- Closes the belt bay in the front of a robot's arm and shields the cables that cross it.
- Datum: shoulder axis, x toward the elbow at x = 45; depths from the needle's plane, larger toward the arm.
- Recess in the arm: depth 39.5 to 40.5. Its edge follows the tangent outline of circles R17 at x = 0 and R11 at x = 45, set in 1.2 mm, and starts at x = 17.6.
- M1.6 threads in the arm at (20.6, 9.2) and (37, -8.2).
- Pulleys turn up to depth 39.3.
- A 1.2 mm lead and a 2.5 mm ribbon cross from (26.5, 9.6) to (45, 0) and come forward to depth 35.1.
- In front: the probe reaches depth 27.5. A fixed drum of radius 17 round the shoulder ends at 39.
- No load but handling; 1,000 a year.

A light shell with one local bulge suits moulding in PC-ABS. The rim drops into the recess with 0.07 mm of play and begins at x = 17.7, so it swings past the fixed drum with 0.7 mm to spare.

Over the pulleys the skin is 1 mm thick. Its inside lies at depth 39.1, 0.2 mm clear of them. Raising the whole cover for the cables would thicken the arm over the whole bay, so only a slanted dome follows their path. Inside, it narrows from 5.1 mm at the inner face to 4.7 mm under the roof, which is 1.2 mm thick. The roof's inside at 34.9 clears the cables by 0.2 mm, and its outside at 33.7 stays at least 6.2 mm from the probe.

At the two screws the full 2.4 mm of thickness is kept, so the countersunk heads lie flush. The outer edge slopes at 20°. The mould parts at the inner face, and everything draws in one direction. For that the dome's outside starts at depth 39.5, where it lies 0.1 mm within the edge. Started at 38.6, it would overhang the sloping edge by 0.2 mm beside (26.5, 9.6) and lock the cover in the mould.

CAD program (build123d, mm):

```python
"""Belt cover."""

from math import acos, atan2, copysign, cos, pi, sin
from build123d import *

UPPER_LENGTH = 45
SHOULDER_R = 17
ELBOW_R = 11
JOINT_GAP = 0.5
BASE_BACK = 39
UPPER_FRONT = BASE_BACK + JOINT_GAP
THIN_WALL = 1.2
SCREW_CLEAR = 1.8
SCREW_SINK = 3.6
LEAD_IN = 0.3
ELBOW_REDUCER_Z = 43.6
BELT_Z = ELBOW_REDUCER_Z - 4
BELT_COVER_T, BELT_COVER_FRONT, BELT_COVER_SCREWS, ARM_CABLE_HOLE = 1, BELT_Z - 1.5, [(20.6, 9.2), (37, -8.2)], (26.5, 9.6)


def outline(*corners):
    """A polygon; a corner is (x, y) or (x, y, radius)."""
    with BuildSketch() as s:
        Polygon(*[c[:2] for c in corners], align=None)
        for x, y, radius in (c for c in corners if len(c) > 2 and c[2]):
            fillet(s.vertices().sort_by_distance((x, y, 0))[0], radius)
    return s.sketch


def rect(x0, x1, y0, y1, r=0):
    return outline((x0, y0, r), (x1, y0, r), (x1, y1, r), (x0, y1, r))


def teardrop(a, ra, b, rb):
    """Two circles and their common tangents."""
    a, b = Vector(*a), Vector(*b)
    heading, spread = atan2((b - a).Y, (b - a).X), acos((ra - rb) / (b - a).length)
    on = lambda centre, r, turn: centre + Vector(cos(heading + turn), sin(heading + turn)) * r
    with BuildSketch() as s:
        with BuildLine():
            ThreePointArc(on(a, ra, spread), on(a, ra, pi), on(a, ra, -spread))
            Line(on(a, ra, -spread), on(b, rb, -spread))
            ThreePointArc(on(b, rb, -spread), on(b, rb, 0), on(b, rb, spread))
            Line(on(b, rb, spread), on(a, ra, spread))
        make_face()
    return s.sketch


def slot(a, b, width):
    return teardrop(a, width / 2, b, width / 2)


def softened(sketch, radius):
    """The sketch with each sharp corner rounded."""
    with BuildSketch() as s:
        add(sketch)
        ways = lambda v: [e.tangent_at(t) for e in s.edges() for t in (0, 1) if (e.position_at(t) - Vector(v)).length < 1e-5]
        fillet([v for v in s.vertices() if abs(ways(v)[0].dot(ways(v)[1])) < 0.999], radius)
    return s.sketch


def milled(sketch, radius):
    """A pocket with the round corners that a cutter leaves."""
    with BuildSketch() as s:
        add(sketch)
        offset(amount=-radius)
        offset(amount=radius)
    return s.sketch


def pad(sketch, start, end, draft=0, on=Plane.XY, mode=Mode.ADD):
    """Extrudes the sketch from start to end; with draft it narrows toward end."""
    for face in sketch.faces():
        solid = Solid.extrude(face, (0, 0, abs(end - start)))
        if draft:
            solid = solid.draft(solid.faces().filter_by(Axis.Z, reverse=True), Plane.XY, draft)
        add(on.offset(start) * (solid if end > start else solid.mirror(Plane.XY)), mode=mode)


def cut(sketch, start, end, draft=0, on=Plane.XY):
    pad(sketch, start, end, draft, on, Mode.SUBTRACT)


def turned(*profile, at=Location(), mode=Mode.ADD):
    """Revolves a profile of (radius, z) about Z."""
    revolve((at * (Plane.XZ * outline(*profile))).faces(), Axis(at), mode=mode)


def bore(d, mouth, floor, at=(0, 0), lead_in=LEAD_IN):
    into = copysign(lead_in, floor - mouth)
    turned((0, mouth), (d / 2 + lead_in, mouth), (d / 2, mouth + into), (d / 2, floor), (0, floor), at=Pos(*at), mode=Mode.SUBTRACT)


def countersunk(centres, mouth, end, sink=SCREW_SINK):
    for centre in centres:
        bore(SCREW_CLEAR, mouth, end, centre, (sink - SCREW_CLEAR) / 2)


def rim(part, z, axis=Axis.Z):
    """The outer edges of the part's largest flat face at that height."""
    return part.faces().filter_by_position(axis, z - 1e-4, z + 1e-4).sort_by(SortBy.AREA)[-1].outer_wire().edges()


def arm_outline(inset=0):
    return teardrop((0, 0), SHOULDER_R - inset, (UPPER_LENGTH, 0), ELBOW_R - inset)


def belt_bay(inset):
    return softened(arm_outline(inset) & rect(SHOULDER_R - 0.6 + inset, 70, -30, 30), 4.4 - inset)


BAY_LEDGE = 1.2
BAY_WALL = 2.2


def belt_room(inset=BAY_WALL):
    """The bay less the lugs of its cover's screws."""
    (x0, y0), (x1, y1) = BELT_COVER_SCREWS
    return milled(belt_bay(inset) - rect(x0 - 8, x0 + 1.9, y0 - 1.9, y0 + 8, 1.8) - slot((x1, y1), (x1, y1 - 6), 3.8), 2.1)


BELT_DOME_Z, BELT_DOME_WIDTH = BELT_Z - 5.9, 5.1


def belt_dome(width):
    return slot((UPPER_LENGTH - 0.5, 0.2), (ARM_CABLE_HOLE[0] + 0.8, ARM_CABLE_HOLE[1] - 1.2), width)


shape, seat = belt_bay(BAY_LEDGE + 0.07), UPPER_FRONT + BELT_COVER_T
with BuildPart() as p:
    pad(shape, UPPER_FRONT, seat)
    pad(shape, UPPER_FRONT, BELT_COVER_FRONT, 20)
    pad(belt_dome(BELT_DOME_WIDTH + 2 * THIN_WALL - 0.2), UPPER_FRONT, BELT_DOME_Z, 2)  # room for the cables from the elbow; it starts within the sloping edge, so the mould draws
    fillet(rim(p, BELT_DOME_Z), 1)
    cut(belt_room(BAY_WALL + 0.4), seat, BELT_COVER_FRONT + BELT_COVER_T, 2)
    cut(belt_dome(BELT_DOME_WIDTH), seat, BELT_DOME_Z + THIN_WALL, 2)
    countersunk(BELT_COVER_SCREWS, BELT_COVER_FRONT, seat)

result = p.part
```
